- This part closes the bottom of a laser cutter's cabinet, so that no light or smoke leaves downward.
- Datum: the cabinet's middle line (x) and the front face of the front cross tube (y), on top of the base frame.
- It lies on two side tubes, 40 mm wide with outer faces at x = ±733.9, and on three cross tubes at y = 0 to 40, 500.5 to 540.5 and 1,028 to 1,068.
- Posts 40 mm square rise from the side tubes, flush with their outer faces, at y = -27 to 13 and 1,028 to 1,068.
- Outer skins pass 0.6 mm outside the side tubes. They also close the front of the two side towers, which lie outside the upright walls; there their inner face is at y = -28.5.
- Upright walls at x = ±594 and drawer guides at x = ±306 are joined to its top. The walls have slots between the work bay and the towers. The guides, at y = 2 to 802, weigh 1.6 kg each and carry a 13 kg steel funnel, centred at y = 533.
- A 610 mm wide scrap drawer, 11.5 kg empty, slides on it.
- Dry indoor use; 500 a year.

A flat sheet is enough, because the frame below carries it. The longest gap between cross tubes is 488 mm, and the load is a drawer of about 11.5 kg with light offcuts, plus 16 kg of funnel and guides. The funnel's middle lies over the middle cross tube, and the guides' upright webs bring its weight there, so the sheet hardly bends under it. I use 1.5 mm DC01, laser cut in one piece, welded to the tubes and coated with them.

The sheet is 1,467 mm wide, so each edge stops 0.5 mm inside the tube's outer face and can't push the skin outward. It is 1,068 mm deep, from the front of the first cross tube to the back of the last, and 1,095 mm with the two tongues at its front.

The posts stand on the same tubes, so the corners are notched round them with 1 mm clearance. All four notches are 41 mm deep, the front ones measured from the end of the tongue beside them.

There are no other openings in the sheet. The side towers run on 28.5 mm ahead of the first cross tube, and a sheet with a straight front edge would leave a hole of about 98 x 28 mm beside each front post, only half covered by the castor plate below. So the sheet has a flat tongue on each side, from x = ±597 to ±692.9 and forward to y = -27, level with the front of the post. The slits round it, 1 mm at the wall and the post and 1.5 mm at the skin, are closed with seam sealant once the skins are on. No edge is bent, so the drawer meets nothing on its way out.

The model, in build123d:

```python
"""Floor. The front face of the front cross tube, the brief's y = 0, lies at y = -503 here; z = 0 is the top of the base frame."""

from build123d import *

CUT = Mode.SUBTRACT
SIDES = (-1, 1)
SHEET = 1.5
WALL = 2
RIVET_NUT = {4: (6, 6.9, 0.5, 8.7, 4.5), 5: (7, 7.9, 0.6, 9.8, 5.5)}  # blind rivet nuts: hole, head, its thickness, depth as set, thread
BAY = 594
SIDE = 736
FRONT = -533
REAR = 568
MID_Y = (FRONT + REAR) / 2
FACE_Y = -505
TUBE = 40
FRAME_X, FRAME_HALF = SIDE - SHEET - RIVET_NUT[5][2], (REAR - FRONT) / 2 - 3
POST_X, POST_Y = FRAME_X - TUBE / 2, [MID_Y + s * (FRAME_HALF - TUBE / 2) for s in SIDES]
BACK_Y = MID_Y + FRAME_HALF


def span(size, middle=0):
    return middle - size / 2, middle + size / 2


def block(x, y, z, mode=Mode.ADD):
    with Locations((min(x), min(y), min(z))):
        Box(abs(x[1] - x[0]), abs(y[1] - y[0]), abs(z[1] - z[0]), align=Align.MIN, mode=mode)


with BuildPart() as p:
    block(span(2 * FRAME_X - 1), (FACE_Y + WALL, BACK_Y), (0, SHEET))
    for s in SIDES:  # tongues close the side towers ahead of the cross tube; the posts' notches trim them, and sealant fills the slits round them
        block((s * (BAY + WALL + 1), s * POST_X), (POST_Y[0] - TUBE / 2, FACE_Y + WALL), (0, SHEET))
    for x in span(2 * POST_X):
        for y in POST_Y:
            block(span(TUBE + 2, x), span(TUBE + 2, y), (0, SHEET), CUT)

result = p.part
```
